- Holds one end of a slotted stay that stops a door or a hinged panel of a compressor cabinet.
- The stay turns on a spacer under an M6 × 12 screw, driven from below. Spacer and washer take 6.1 mm of the screw's length.
- Datum: the screw's axis. The same part has to serve three places:
  - two on the base and one on the front panel, with the supporting upright face 13 mm from the axis; on the base this face ends 0.5 mm above the lug's top, where the base's lower bend begins, with an outside radius of 6 mm;
  - two under a door's lower rim, 21 mm wide over its bend, with the axis 7.5 mm from its inner edge.
- Load: a 100 N push at the door's edge, 1.0 m from the hinge, pulls the stay with 560 N, because the stay acts only 0.18 m from the hinge. The stay's middle runs up to 3.5 mm below the lug.
- 2,000 a year.

One flat shape covers all three places if it can be welded along an edge or on its face. It is laser cut from 6 mm S235, tapped M6, and coated with whatever it is welded to.

The plate is 20 wide, so it fits the door's 21 mm rim. The thread is 3 mm off the middle: 13 from the edge that meets the base or panel, and 7 from the other. Turned round, it fits the door.

At 6 mm the thread takes all 5.9 mm of screw that are left. The length of 60 gives the weld its hold. The pull acts 6.5 mm from mid-thickness, which gives 560 × 6.5 / (60 × 6² / 6) = 10 MPa in bending.

On the base the lug's edge touches only at its top, and the bend leaves an open groove below. There it is welded from both sides: a fillet on top, and a weld in the groove that ends flush with the lug's underside, because the stay passes 1 mm below it.

The part in CadQuery (millimetres):

```python
"""Stay lug. About its pin: the -x edge is welded to the base or the front panel, or, turned round, the top to a door's lower rim."""

import cadquery as cq

M6 = (6, 1)
FRAME_W = 620
STAY_X = 323
STAY_W = 20
STAY_LUG_L = 60
STAY_LUG_T = 6

lug = (
    cq.Workplane("XY")
    .center((FRAME_W + STAY_W) / 2 - STAY_X, 0)
    .rect(STAY_W, STAY_LUG_L)
    .extrude(STAY_LUG_T)
    .edges("|Z")
    .fillet(2)
    .faces(">Z")
    .workplane(origin=(0, 0, 0))
    .hole(M6[0])
)

result = lug
```
